This outer vessel of a single-use centrifuge filter carries a hanging insert and collects up to 4 mL of filtrate. Heights are from the outside of its tip.

- Rotor holes: 17.2 to 17.5 mm, with a conical seat 22 mm long, 15.6 to 4.9 mm across.
- Insert: a flat flange, 17.2 mm across, rests and seals at 117.5 mm. Below it a cone with a 0.4 mm root fillet shrinks from 15.1 to 14.4 mm over 2 mm; the body then tapers to its foot at 46 mm. Its air hole reaches 7.8 mm from the axis and must stay inside the seal.
- Cap: 19 x 2.5 mm one-start thread, two turns, crests 17.5 mm. Without the insert it screws 3 mm lower, and its 16.35 mm sealing bead meets the rim.
- Load: 440 N down on the rim.
- Contents visible, readable by 0.1 mL to 1 mL, then by 0.5 mL to 14.5 mL.
- Water, buffers, brief ethanol; 0 to 50 °C.
- 500,000 a year.

The contents must be seen and the tube meets ethanol, so I use clear medical polypropylene, injection moulded on a long core. The wall is 1.0 to 1.1 mm below the neck and the bore tapers about 0.4 degrees a side to release.

The outside is 16.9 mm below the neck, 0.3 mm under the smallest hole. The bore is 14.8 mm at 2 mm below the rim, then opens to 15.8 mm to clear the insert's cone and fillet. That leaves a rim from 15.8 to 16.9 mm: 440 N on 28 mm² is 16 MPa. The rim rises 0.02 mm to its inner edge, a lip that the flange squeezes flat outside the air hole.

The thread band ends at 110.5 mm with no collar under it, so the cap can travel on down to the rim.

Volume marks are half-round grooves 0.4 mm wide, placed from the bore's volume. Each ends along a straight draw, so a mould slide can leave it.

The part in build123d (millimetres):

```python
"""Tube."""

from math import pi, radians, sin
from build123d import *

TUBE_D, TUBE_WALL = 16.9, 1
CONE_D, CONE_H = 15.6, 22
TIP_D, TIP_R = 4.9, 1.5
RIM_Z, MOUTH_D = 117.5, 14.8
RIM_RISE = 0.02  # the rim rises inward to a lip, which the flange squeezes flat as its seal
LEAD_W, LEAD_H = 0.5, 2  # lead-in of the mouth
THREAD_D, PITCH, TURNS = 19, 2.5, 2
LIP_H = 0.75  # plain neck above the thread
THREAD_TOP = RIM_Z - LIP_H
THREAD_Z = THREAD_TOP - (TURNS + 0.5) * PITCH  # the ridge itself is half a pitch wide
NECK_Z = THREAD_Z - TUBE_WALL
TICK_W = 0.4  # half-round grooves
WALL_MARKS, WALL_ARCS = range(1500, 14501, 500), (-57, 14, 33)
CONE_MARKS, CONE_ARCS = range(100, 1001, 100), (-80, -52, -38)
CONE_SLOPE = (CONE_D - TIP_D) / 2 / CONE_H
OUTSIDE = [(TIP_D / 2, 0), (CONE_D / 2, CONE_H), (TUBE_D / 2, NECK_Z)]
INSIDE = [(TIP_D / 2 - TUBE_WALL * (1 - CONE_SLOPE), TUBE_WALL), (CONE_D / 2 - TUBE_WALL, CONE_H),
          (MOUTH_D / 2, RIM_Z - LEAD_H)]


def level(microlitres):
    """Height at which this volume stands in the tube."""
    for (r0, z0), (r1, z1) in zip(INSIDE, INSIDE[1:]):
        taper = (r1 - r0) / (z1 - z0)
        holds = pi * (r1**3 - r0**3) / (3 * taper)
        if microlitres <= holds:
            return z0 + ((r0**3 + 3 * taper * microlitres / pi) ** (1 / 3) - r0) / taper
        microlitres -= holds


def tube_radius(z):
    (r0, z0), (r1, z1) = OUTSIDE[:2] if z < CONE_H else OUTSIDE[1:]
    return r0 + (r1 - r0) * (z - z0) / (z1 - z0)


def tick(z, start, end):
    """A groove round the tube; its end is cut along the draw of the mould's slide."""
    with BuildPart() as groove:
        with BuildSketch(Plane.XZ.rotated((0, 0, start - 90))):
            with Locations((tube_radius(z), z)):
                Circle(TICK_W / 2)
        revolve(axis=Axis.Z, revolution_arc=90 - start)
        split(bisect_by=Plane.YZ.offset(tube_radius(z) * sin(radians(end))), keep=Keep.BOTTOM)
    return groove.part


neck = [(TUBE_D / 2, THREAD_Z), (THREAD_D / 2, THREAD_Z), (THREAD_D / 2, THREAD_TOP), (TUBE_D / 2, THREAD_TOP),
        (TUBE_D / 2, RIM_Z), (MOUTH_D / 2 + LEAD_W, RIM_Z + RIM_RISE)]
with BuildPart() as tube:
    with BuildSketch(Plane.XZ) as section:
        Polygon((0, 0), *OUTSIDE, *neck, *INSIDE[::-1], (0, TUBE_WALL), align=None)
        for corner, radius in ((OUTSIDE[0], TIP_R), (INSIDE[0], TIP_R - TUBE_WALL)):
            fillet(section.vertices().sort_by_distance(corner)[0], radius)
    revolve(axis=Axis.Z)
    # Ticks: long at whole millilitres on the wall, and at half millilitres on the cone
    for marks, (start, short, long), major in ((WALL_MARKS, WALL_ARCS, 1000), (CONE_MARKS, CONE_ARCS, 500)):
        for volume in marks:
            add(tick(level(volume), start, short if volume % major else long), mode=Mode.SUBTRACT)

result = tube.part
```
